Two of these, set face to face, form the floor and the front and rear walls of a truck's hydraulic oil tank, so 400 are needed a year. The tank is 230 mm wide in x, 330 long in y and 365 high under its lid, from which it hangs; it drops through a deck opening of 238 x 338 mm and has 25 mm free below it. Flat 3 mm end plates with 10 mm corner radii stand 4 mm inside its open sides, a drain boss of 35 mm with an M16 thread is welded under the middle of the floor, and it holds about 25 litres of oil, which must not leak when the truck brakes.

Oil 365 mm deep presses with only 3 kPa, so the sheet is chosen for welding and folding. In 3 mm DC01 a wall spanning 216 mm between the end plates sees about 12 MPa.

Each piece is an L with a 365 mm wall and a 165 mm floor, made with one bend. A single U would have walls taller than its 330 mm floor, and these get in the way of the press brake at the second bend. Two equal halves need one drawing and one straight seam across the floor.

The bend's inside radius is 10 mm, to match the end plates' corners. The 4 mm of sheet past each end plate gives a fillet weld its ledge.

The drain hole of 17.5 mm is centred on the seam, so each half carries half of it.

The model, in build123d:

```python
"""Tank body. One of two halves; x and y are measured from the tank's middle, z from the ground under the truck."""

import math
from build123d import *

UP = (0, 0, 1)
RIGHT = (1, 0, 0)
CLEAR = {3: 3.4, 4: 4.5, 5: 5.5, 6: 6.6, 8: 9, 10: 11, 12: 13.5, 16: 17.5, 20: 22}
CUT = Mode.SUBTRACT
DECK_Z, DECK_T = 470, 20
DECK_TOP = DECK_Z + DECK_T
TANK_X = (335, 565)
TANK_Y = (100, 430)
TANK_Z = 125
TANK_T = 3


def lengthwise(x):
    """Sketch in (y, z); extrudes toward +x."""
    return Plane.YZ.offset(x)


def at(point, axis=UP, across=None):
    """A place whose z lies along axis and whose x lies along across."""
    across = across or (RIGHT if abs(Vector(axis).Z) > 0.99 else Vector(UP).cross(Vector(axis)))
    return Plane(point, x_dir=across, z_dir=axis).location


def outline(*corners, mode=Mode.ADD):
    """A polygon; a corner (u, v, r) is rounded."""
    points, stops = [Vector(*c[:2]) for c in corners], []
    for k, corner in enumerate(corners):
        p, r = points[k], corner[2] if len(corner) > 2 else 0
        a, b = (points[k - 1] - p).normalized(), (points[(k + 1) % len(points)] - p).normalized()
        half = math.radians(a.get_angle(b)) / 2
        stops.append([p + a * (r / math.tan(half)), p + (a + b).normalized() * (r / math.sin(half) - r), p + b * (r / math.tan(half))] if r else [p])
    edges = []
    for here, after in zip(stops, stops[1:] + stops[:1]):
        edges += [Edge.make_three_point_arc(*here)] if len(here) > 1 else []
        edges += [Edge.make_line(here[-1], after[0])] if (here[-1] - after[0]).length > 1e-6 else []
    face = Face(Wire(edges))
    add(face if face.normal_at().Z > 0 else -face, mode=mode)


def folded(points, t, r=None):
    """The section of a folded sheet that lies to the left of these points; r is the inside radius."""
    r, points = r or t, [Vector(*p) for p in points]
    ways = [(b - a).normalized() for a, b in zip(points, points[1:])]
    near, far = [], []
    for k, p in enumerate(points):
        a, b = ways[max(k - 1, 0)], ways[min(k, len(ways) - 1)]
        q, turn = p + Vector(-a.Y - b.Y, a.X + b.X) * (t / (1 + a.dot(b))), a.cross(b).Z
        radii = (0, 0) if abs(turn) < 1e-9 else (r + t, r) if turn > 0 else (r, r + t)
        near.append((p.X, p.Y, radii[0]))
        far.append((q.X, q.Y, radii[1]))
    outline(*near, *reversed(far))


def boss(d, start, way, length, mode=Mode.ADD):
    with Locations(at(start, way)):
        Cylinder(d / 2, length, align=(Align.CENTER, Align.CENTER, Align.MIN), mode=mode)


def drill(d, start, way, length):
    boss(d, start, way, length, CUT)


width, half = TANK_X[1] - TANK_X[0], (TANK_Y[1] - TANK_Y[0]) / 2
with BuildPart() as tank:
    with BuildSketch(lengthwise(-width / 2)):
        folded([(-half, DECK_TOP), (-half, TANK_Z), (0, TANK_Z)], TANK_T, 10)
    extrude(amount=width)
    drill(CLEAR[16], (0, 0, TANK_Z), UP, TANK_T)

result = tank.part
```
